A servo's lead plugs into a radio receiver through this insulating body, 200,000 of them a year. The receiver has three 0.64 mm square pins at 2.54 pitch in a row, its rows stand 2.54 apart with a plug on each, and beside the signal pin a keyway takes a rib 1.2 long and 0.8 thick, flush with one broad side of the plug. From the rear, where the wires enter, three crimped contacts slide in, each 1.4 mm square and 11.5 long; their fronts must stop 13.2 mm from the rear face, and each has a spring lance that stands out 0.5 mm on that same broad side, its catching edge 6.7 mm from the rear. Owners plug it in by feel, often.

The grid allows only 2.54 mm of thickness, and the body uses all of it, since the contacts need most of that. This leaves no play between neighbouring plugs, so the mould has to stay on the thin side.

Each cell is 1.52 mm square at the front and widens to 1.75 at the rear for draft, which leaves walls of 0.4 to 0.5 mm on the broad sides. Unfilled PA6 fills such walls and is tough enough for repeated plugging. The cells end at a 0.8 mm front wall, where the contacts stop.

Windows 1.2 x 2.6 mm start 6.5 mm from the rear, and the lances catch in them. Each mouth is 0.9 mm square behind a 0.35 mm funnel, so a pin is guided in from 1.6 mm of width.

The rib keys the plug one way round, and two long edges on the opposite side are chamfered. The body is 8.2 mm wide without the rib and 14 mm long.

The model, in CadQuery:

```python
"""Plug housing. The wires enter at Z = 0; the polarising rib is on the signal side, +X."""

from math import radians, tan
import cadquery as cq

DRAFT = 0.5
PLUG_L, PLUG_W, PLUG_T, PLUG_CHAMFER, PLUG_PITCH = 14, 8.2, 2.54, 0.6, 2.54  # Futaba J plug; plugs stand side by side on the receiver's 2.54 grid
PLUG_KEY = (1.2, 0.8)  # polarising rib: how far it stands out, thickness
PLUG_CELL, PLUG_FRONT, PLUG_MOUTH, PLUG_FUNNEL, PLUG_WINDOW, PLUG_WINDOW_Z = 1.52, 0.8, 0.9, 0.35, (1.2, 2.6), 6.5


def lean(height):
    """How far a drafted wall leans over that height."""
    return height * tan(radians(DRAFT))


def plug_cells():
    """The three cells of the plug with their mouths."""
    depth = PLUG_L - PLUG_FRONT
    mouth = PLUG_CELL + 2 * lean(depth)
    cells = cq.Workplane("XY").rarray(PLUG_PITCH, 1, 3, 1).rect(mouth, mouth).extrude(depth, taper=DRAFT)
    return cells.rarray(PLUG_PITCH, 1, 3, 1).rect(PLUG_MOUTH, PLUG_MOUTH).extrude(PLUG_L - PLUG_FUNNEL)


x, y, c = PLUG_W / 2, PLUG_T / 2, PLUG_CHAMFER
plug = (
    cq.Workplane("XY")
    .polyline([(c - x, -y), (x - c, -y), (x, c - y), (x, y - PLUG_KEY[1]), (x + PLUG_KEY[0], y - PLUG_KEY[1]), (x + PLUG_KEY[0], y), (-x, y), (-x, c - y)])
    .close()
    .extrude(PLUG_L)
    .cut(plug_cells())
)

# The funnels that lead the receiver's pins into the mouths
plug = (
    plug.faces(">Z")
    .workplane(origin=(0, 0, PLUG_L))
    .rarray(PLUG_PITCH, 1, 3, 1)
    .rect(PLUG_MOUTH + 2 * PLUG_FUNNEL, PLUG_MOUTH + 2 * PLUG_FUNNEL)
    .cutBlind(-PLUG_FUNNEL, taper=45)
)

# Windows in which the contacts' lances catch
windows = (
    cq.Workplane("XY", origin=(0, y, PLUG_WINDOW_Z))
    .rarray(PLUG_PITCH, 1, 3, 1)
    .box(PLUG_WINDOW[0], PLUG_T, PLUG_WINDOW[1], centered=(True, True, False))
)

result = plug.cut(windows)
```
